- Joins a toy robot's arm to its body: the arm swings about one axis and swivels about its own. 120,000 a year.
- Datum: the swing axis at the cup's rim; plus is outward.
- Inward: an ABS sleeve, 6.9 mm bore, is cemented on from −6.5 to +1.4. The body's hole is 7 mm. Its seat for a 7 × 1.5 O-ring lies at −8.9; a 10 mm washer and a 2.3 × 8 screw close the ring in from inside, and 1.25 mm of room gives the friction.
- Arm: a 6 mm rod, square to the swing axis at +6, ends 2.8 mm from that axis. It has a 4.6 mm neck from 4.5 to 7.5. The elbow lies at 22; bent by 112°, the forearm comes in to 13.1 and stops there against this part.
- An ABS cap closes the cup above +6. Its collar lies in the rod's neck and needs a stop 6.2 mm from the axis. Beyond the collar, a 4.5 × 1 O-ring in the neck rubs in this part's bore and gives the swivel its friction.
- Loads: 90 N along the rod; 25 N sideways at the hand, 55 mm out.

Bending is what breaks such a joint. If the rod lay between two cemented halves, 25 N at the hand would pry them open. So the rod runs in a closed stub, 8.9 mm outside, from 6.2 to 13.1 mm off the swing axis. Its bore tapers inward from 6.26 to 6.13 mm for the core. Behind it the cup is an open trough, into which the cap's collar drops. A pull on the arm presses that collar against the stub's root, and the cement only has to keep the cap down.

The stem ends at −10.15. The washer meets it there, so the O-ring's 1.5 mm cord always gets its 1.25 mm of room however hard the screw is driven. At the sleeve's outer end, 90 N on a 4.6 mm lever gives about 13 MPa in the stem. But 25 N at the hand, pulled along the swing axis, bends it with 25 × 55 = 1375 N mm: about 43 MPa there, and up to 45 MPa where the stem leaves the sleeve at −6.5. ABS yields at 40 to 45 MPa, and the sleeve and the body's hole leave no room for a thicker stem. So this part is moulded in PC/ABS, in a grade rich in PC that yields at 55 MPa or more: 55 / 45 = 1.2 times the highest stress. That margin is small, so the drawing names the yield as well as the plastic.

PC/ABS bonds to sleeve and cap with a solvent cement, as ABS does. Its granules must be dried before moulding, and the cement must dry before the screw goes in, since solvent and strain together can crack it. The cup is hollowed to a 1.7 mm wall, and a core runs down from the seam into the stem's thick root. A slide forms the stub's underside and its bore.

CAD program (CadQuery, mm):

```python
"""Shoulder."""

from math import radians, tan
import cadquery as cq

DRAFT = 0.6  # degrees, on bosses, ribs and bores
PILOT = 1.8
LEAD_IN = 0.3  # at the mouths of bores and the ends of shafts
CUP_R, CUP_H, PEG_D, PEG_END, PEG_FOOT, STEM_D = 10.8, 12.8, 9.4, 1.4, -6.5, 7  # in PC/ABS: 25 N at the hand brings the stem to 45 MPa, where ABS yields
PEG_SEAT = PEG_FOOT - 2.4
RING_ROOM = 1.25
ARM_Z = 6
STUB_D = 8.9
STUB_ROOT = 6.2
STUB_END = 13.1
ROD_D = 6
ROD_END = 2.8


def slab(z0, z1):
    return cq.Workplane("XY", origin=(0, 0, z0)).box(30, 30, z1 - z0, centered=(True, True, False))


def post(x, y, root, tip, d, draft=DRAFT):
    """A boss or core pin along z, d across at its tip and wider toward its root."""
    length = abs(tip - root)
    way = cq.Vector(0, 0, 1 if root > tip else -1)
    cone = cq.Solid.makeCone(d / 2, d / 2 + length * tan(radians(draft)), length, cq.Vector(x, y, tip), way)
    return cq.Workplane(obj=cone)


def turned(points):
    """Radius and height at each corner, revolved about the arm's axis."""
    return (
        cq.Workplane("XZ", origin=(0, 0, ARM_Z))
        .polyline([(height, -radius) for radius, height in points])
        .close()
        .revolve(360, (0, 0, 0), (1, 0, 0))
    )


def cup_form(inset, step=False):
    r, top = CUP_R - inset, CUP_H - 1.4 - inset
    waist, crown = (r - 1.15, ARM_Z - inset / 3), (5.2 - inset / 3, top)
    profile = cq.Workplane("XZ").moveTo(r, 0).threePointArc((r - 0.35, 3.3), waist)
    if step:  # the seam round the cup
        profile = profile.lineTo(waist[0] - 0.65, waist[1]).lineTo(waist[0] - 0.8, waist[1] + 1.5)
    return (
        profile.threePointArc((r - 3.4 + inset / 4, 9.6 - inset * 0.7), crown)
        .lineTo(0, top)
        .lineTo(0, 0)
        .close()
        .revolve(360, (0, 0, 0), (0, 1, 0))
        .rotate((0, 0, 0), (0, 0, 1), 180)
    )


def stub_root():
    """The part of the dome that belongs to the shoulder's stub, and that the cap is notched round."""
    w, l, height = 10, STUB_D + 0.2, CUP_H - ARM_Z
    grow = height * tan(radians(DRAFT))
    return (
        cq.Workplane("XY", origin=(STUB_ROOT + 5, 0, ARM_Z))
        .rect(w + 2 * grow, l + 2 * grow)
        .workplane(offset=height)
        .rect(w, l)
        .loft(ruled=True)
    )


def rod_room():
    """The rod's bearing: a closed bore in the stub, and a trough behind it."""
    r = ROD_D / 2 + 0.13
    return turned([(0, ROD_END - 0.2), (r - 0.1, ROD_END - 0.2), (r, STUB_END - LEAD_IN), (r + 0.2, STUB_END), (0, STUB_END)])


end = PEG_SEAT - RING_ROOM
stub = (
    turned([(0, 2), (STUB_D / 2, 2), (STUB_D / 2 - 0.1, STUB_END), (0, STUB_END)])
    .faces(">X")
    .edges()
    .fillet(0.6)
)

cup = (
    cup_form(0)
    .cut(cup_form(1.7).intersect(slab(0, ARM_Z - 1.5)))
    .union(stub)
    .union(post(0, 0, ARM_Z, PEG_END, PEG_D - 1))
    .union(post(0, 0, PEG_END, end, STEM_D - 0.3))
    .cut(slab(ARM_Z, CUP_H).cut(stub_root()))
    .union(cup_form(0, step=True).intersect(stub_root()))
    .cut(rod_room())
    .cut(post(0, 0, ARM_Z, PEG_END + 0.9, 2.9))
    .cut(post(0, 0, ARM_Z, -0.6, 2.4))
    .cut(post(0, 0, end, end + 8.2, PILOT - 0.1))
)

result = cup
```
